- Closes the underside of a walking rover's body and ties its two upright side plates together.
- Datum: the body's mid-length, and this part's outer (lower) face.
- Side plates: inner faces 36 mm apart. Through each come two M4 screws, 100 mm either side of the middle and 5 mm above the outer face, reaching 8 mm past the plate.
- End walls: inner faces 580 mm apart. Each has a rebate, 3 mm long and 1.5 mm deep from the outer face, to cover the seam.
- Room: parts inside the body begin 11 mm above the outer face.
- Load: the rover rests on this face, 150 N, possibly on one stone, and slides on it.
- Dust, splashes, 5 to 35 °C; assembled at 20 °C.
- 2 a year; no tooling.

The part must span 580 mm, slide over stones and stay stiff between screws 200 mm apart. Aluminium 6061-T6 is stiff enough, grows as the aluminium plates do and stands splashes without a coating. It slides less easily than acetal, and stones scratch it, but acetal is too limp. Milling it from 10 mm sheet needs no tooling, and the sheet gives the height.

It is a channel: a 3 mm web with 4 mm side walls. If one stone carries 150 N in mid-web, a strip 28 mm wide over the 28 mm span sees 150 x 28 / 4 / 42 mm³ = 25 MPa, well under the aluminium's yield of about 275.

Lengthwise, only the screws hold it up, 200 mm apart, and it can pivot on them. In acetal (2800 MPa), 150 N midway between them would bend the channel (1230 mm⁴) up by 150 x 200³ / (48 x 2800 x 1230) = 7 mm, where there is 1 mm of room, and swing its ends about 20 mm down, out of the rebates. In aluminium (69,000 MPa) the same shape bends 0.3 mm, its ends drop 0.8 mm and so stay within the 1.5 mm rebates, and it weighs about 130 g more.

Solid bridges, 16 mm wide, cross the channel at the screws, so that M4 threads 10 mm deep have material round them. Medium threadlocker keeps the screws from shaking loose.

Each end stops 0.5 mm short of its wall. Rail and plates grow alike, so this gap only has to take up tolerances. A 1.5 mm skin runs on 3 mm at each end and laps 2.5 mm into the rebate, which keeps the seam covered in heat and cold.

The part in CadQuery (millimetres):

```python
"""Rail, milled from aluminium 6061-T6."""

import cadquery as cq

PITCH = {2: 0.4, 2.5: 0.45, 3: 0.5, 4: 0.7}
BODY_L = 600
BODY_W = 52
PLATE_T, FRAME_T = 8, 10
FRAME_W = BODY_W - 2 * PLATE_T
ROOM_L = BODY_L - 2 * FRAME_T
RAIL_SCREW_X = 100
FRAME_TAP = 10
POCKET_R = 4
WEB, RAIL_WALL, RAIL_BOSS = 3, 4, 16  # the rails are channels
RAIL_REBATE, RAIL_GAP = (3, 1.5), 0.5  # their ends lap over the end walls, with room for tolerances


def tapped(body, plane, points, d, depth):
    """Blind tapped holes at the points of a plane."""
    return (
        body.copyWorkplane(cq.Workplane(plane))
        .pushPoints(points)
        .hole(d, depth)
        .pushPoints(points)
        .hole(d - PITCH[d], depth + 2 * PITCH[d])
    )


def facing(origin, normal):
    return cq.Plane(origin=origin, xDir=(1, 0, 0), normal=normal)


RAIL_HOLES = [(-RAIL_SCREW_X, 0), (RAIL_SCREW_X, 0)]
solid = RAIL_WALL

bosses = (
    cq.Workplane("XY")
    .workplane(offset=WEB)
    .pushPoints(RAIL_HOLES)
    .rect(RAIL_BOSS, FRAME_W)
    .extrude(FRAME_T)
)
channel = (
    cq.Workplane("XY")
    .workplane(offset=WEB)
    .rect(ROOM_L - 2 * solid, FRAME_W - 2 * RAIL_WALL)
    .extrude(FRAME_T)
    .cut(bosses)
    .edges("|Z")
    .fillet(POCKET_R + 2)
)

bar = (
    cq.Workplane("XY")
    .rect(ROOM_L - 2 * RAIL_GAP, FRAME_W)
    .extrude(FRAME_T)
    .union(
        cq.Workplane("XY")
        .rect(ROOM_L + 2 * (RAIL_REBATE[0] - RAIL_GAP), FRAME_W)
        .extrude(RAIL_REBATE[1])
    )
    .cut(channel)
)
for s in (-1, 1):
    side = facing((0, s * FRAME_W / 2, FRAME_T / 2), (0, s, 0))
    bar = tapped(bar, side, RAIL_HOLES, 4, FRAME_TAP)

result = bar
```
